- Lift-off cover for an end bay of a truck, opened for fuses, plugs and the battery. 400 a year.
- Datum: inner edge of the bay's opening at deck level; x outward, z up, y = 0 on the centreline.
- The opening is y = ±220, in 2 mm sheet. Beside it the body runs flat to x = 102, slopes at 45° to (128, -26), then drops to z = -158. The cover must continue those faces.
- A support strip lies under the seam to x = 6, flush with the sheet's underside.
- M4 threads in lugs under the deck at x = 42, y = ±158 and ±176.
- A separate end panel, 370 mm wide, fills the end face from z = -158 to -38. A threaded rail for it, 340 x 21 x 4 mm, is welded inside the cover and comes off with it.
- A signal lamp with a 290 x 16 mm face shines through the slope, fixed from behind.
- Racks pass 20 mm above. People lean on it.

The cover has to read as part of the body, so it uses the same 2 mm DC01 and the same profile: a flat top, a 45° slope and an upright end. Two 45° bends make it, with 2 mm inside radii. At 438 mm wide it leaves 1 mm of seam on each side and 1 mm at the inner edge.

That inner edge rests on the support strip by 5 mm, so a hand near the seam doesn't push it down.

The end face is cut out 372 mm wide, up to 1 mm above the panel. Two 33 mm legs remain beside it, and an 11 mm strip above, to which the rail is welded.

The slope has a 290 × 16 mm opening for the lamp. Four 4.5 mm holes in the top take button-head screws, whose heads stay far below a passing rack. The sheet is laser-cut, folded, then coated once the rail is on.

CAD program (CadQuery, mm):

```python
"""Hatch. x counts from the truck's centre and z from the floor, so the brief's datum is at (397, 0, 255)."""

import math
import cadquery as cq

END_X = 525
TOP = 255
SHOULDER = 26
SKIN, SKIN_R = 2, 2  # sheet gauge and inside bend radius
HEM_Z = 97
HATCH_X, HATCH_Y, SEAM = 397, 220, 1
HATCH_SCREW_X = 439
HATCH_SCREW_Y = 167
HATCH_SCREW_PITCH = 18
LAMP_L, LAMP_W = 290, 16
PANEL_Y = 185
PANEL_TOP = 217
QUADS = [(1, 1), (-1, 1), (-1, -1), (1, -1)]
CLEAR = {3: 3.4, 4: 4.5, 5: 5.5, 6: 6.6, 8: 9, 10: 11}


def bends(corners):
    """Selects the edges along y through two corners (x, z) of the section."""
    (x1, z1), (x2, z2) = corners
    return cq.selectors.NearestToPointSelector((x1, 0, z1)) + cq.selectors.NearestToPointSelector((x2, 0, z2))


HATCH_SCREWS = [(HATCH_SCREW_X, a * (HATCH_SCREW_Y + b * HATCH_SCREW_PITCH / 2)) for a, b in QUADS]
BEVEL = cq.Plane(origin=(END_X - SHOULDER / 2, 0, TOP - SHOULDER / 2), xDir=(0, 1, 0), normal=(1, 0, 1))

# corners of the two 45 degree bends, outside and inside the sheet
inset = SKIN * math.tan(math.radians(22.5))
outer = [(END_X, TOP - SHOULDER), (END_X - SHOULDER, TOP)]
inner = [(END_X - SKIN, TOP - SHOULDER - inset), (END_X - SHOULDER - inset, TOP - SKIN)]

hatch = (
    cq.Workplane("XZ", origin=(0, HATCH_Y - SEAM, 0))
    .polyline(
        [
            (END_X, HEM_Z),
            *outer,
            (HATCH_X + SEAM, TOP),
            (HATCH_X + SEAM, TOP - SKIN),
            *inner[::-1],
            (END_X - SKIN, HEM_Z),
        ]
    )
    .close()
    .extrude(2 * (HATCH_Y - SEAM))
    .edges(bends(outer))
    .fillet(SKIN_R + SKIN)
    .edges(bends(inner))
    .fillet(SKIN_R)
)

panel = (
    cq.Workplane("YZ", origin=(END_X, 0, 0))
    .rect(2 * (PANEL_Y + SEAM), 2 * (PANEL_TOP + SEAM))
    .extrude(-SKIN)
    .edges("|X")
    .fillet(3)
)
lamp = (
    cq.Workplane(BEVEL)
    .rect(LAMP_L, LAMP_W)
    .extrude(-SKIN)
    .edges(cq.selectors.ParallelDirSelector(cq.Vector(1, 0, 1)))
    .fillet(1)
)
screws = (
    cq.Workplane("XY", origin=(0, 0, TOP))
    .pushPoints(HATCH_SCREWS)
    .circle(CLEAR[4] / 2)
    .extrude(-SKIN)
)

result = hatch.cut(panel).cut(lamp).cut(screws)
```
